Design the pinion for the motor that turns a robot about its base; 1,000 are made a year. All lengths run from the motor's flange face: the 35 mm shaft has a 43 mm collar ending at 5 mm, ends at 64 mm, and has a 10 x 8 mm key sunk 5 mm and an M10 end thread. The mating gear has 112 teeth of module 2.5, lies between 54 and 74 mm, and runs at 170 mm centres with 0.18 mm of backlash. The pinion enters with the motor through a 76 mm hole, and a reducer's case stands at 82 mm. It passes 47 N m at peak and turns at up to 4,000 rpm in grease. The shop can't grind flanks.

The centre distance gives 170 x 2 / 2.5 − 112 = 24 teeth, 65 mm over the tips, which passes the 76 mm hole. The peak tooth force is 47 / 0.03 = 1,570 N.

The teeth run from 52 to 77 mm and overlap the gear by 2 and 3 mm, so small errors in axial position don't matter. Behind them the hub is 52 mm, just under the 53.75 mm root, so the hob runs out freely.

An end screw clamps the pinion against the shaft's collar. The bore ends at 65 mm, 1 mm past the shaft, so the washer bears on the pinion. A 44 mm recess takes washer and head, which end at 78 mm, clear of the case.

It is 16MnCr5, hobbed, case hardened and ground in the bore. The finished teeth are 0.09 mm thin, half the backlash. As their flanks stay unground, the hob cuts them thinner still, by what they grow in the quench.

CAD program (CadQuery, mm):

```python
"""Swivel pinion."""

import math
import cadquery as cq


def polar(r, angle):
    return r * math.cos(math.radians(angle)), r * math.sin(math.radians(angle))


EDGE_BREAK = 0.5
MOTOR_SHAFT = 35
MOTOR_KEY = (10, 8, 5)  # width, height, depth: DIN 6885; depth in the shaft
SHAFT_COLLAR = 5
MOTOR_BACKLASH = 0.09
SWIVEL_TEETH = (2.5, 24, 52, 77, MOTOR_BACKLASH)  # module, teeth, z0, z1, backlash: off this gear's teeth
HUB_D = 52
TIP_D = 65
RECESS_D, RECESS_Z = 44, 65


def half_tooth(module, teeth, r, backlash):
    """Half the angle of a 20 degree involute tooth at that radius."""
    pitch, pressure = module * teeth / 2, math.radians(20)
    roll = math.acos(min(1, pitch * math.cos(pressure) / r))
    return math.degrees((math.pi * module / 2 - backlash) / (2 * pitch) + math.tan(pressure) - pressure - math.tan(roll) + roll)


def flank(module, teeth, backlash, low=-1.25, high=1.25, count=5):
    """(radius, half angle) up one flank."""
    pitch = module * teeth / 2
    root, tip = pitch + low * module, pitch + high * module
    foot = max(root, pitch * math.cos(math.radians(20)))
    radii = [root] * (foot - root > 1e-6) + [foot + (tip - foot) * k / (count - 1) for k in range(count)]
    return [(r, half_tooth(module, teeth, r, backlash)) for r in radii]


def tooth_gaps(module, teeth, z0, z1, backlash):
    """The gaps of a spur gear; a tooth stands on +x."""
    step, side = 360 / teeth, flank(module, teeth, backlash)
    one, other = [polar(r, a) for r, a in side], [polar(r, step - a) for r, a in side]
    gap = (
        cq.Workplane("XY", origin=(0, 0, z0))
        .moveTo(*one[0])
        .lineTo(*one[1])
        .threePointArc(one[3], one[5])
        .lineTo(*other[5])
        .threePointArc(other[3], other[1])
        .lineTo(*other[0])
        .close()
        .extrude(z1 - z0)
        .val()
    )
    return cq.Workplane("XY").polarArray(0, 0, 360, teeth).eachpoint(lambda loc: gap.moved(loc))


def keyway_top(bore, height, depth):
    return bore / 2 + height - depth + 0.3


key_width, key_height, key_depth = MOTOR_KEY
bottom, shoulder, top = SHAFT_COLLAR, SWIVEL_TEETH[2], SWIVEL_TEETH[3]

# turned blank: (radius, z), with the edges at its two ends chamfered
blank = (
    cq.Workplane("XZ")
    .polyline([
        (HUB_D / 2 - EDGE_BREAK, bottom),
        (HUB_D / 2, bottom + EDGE_BREAK),
        (HUB_D / 2, shoulder),
        (TIP_D / 2, shoulder),
        (TIP_D / 2, top - EDGE_BREAK),
        (TIP_D / 2 - EDGE_BREAK, top),
        (RECESS_D / 2 + EDGE_BREAK, top),
        (RECESS_D / 2, top - EDGE_BREAK),
        (RECESS_D / 2, RECESS_Z),
        (MOTOR_SHAFT / 2, RECESS_Z),
        (MOTOR_SHAFT / 2, bottom + EDGE_BREAK),
        (MOTOR_SHAFT / 2 + EDGE_BREAK, bottom),
    ])
    .close()
    .revolve(360, (0, 0, 0), (0, 1, 0))
)

keyway = cq.Workplane("XY", origin=(0, 0, bottom)).box(
    keyway_top(MOTOR_SHAFT, key_height, key_depth), key_width, RECESS_Z - bottom, centered=(False, True, False)
)

result = blank.cut(tooth_gaps(*SWIVEL_TEETH)).cut(keyway)
```
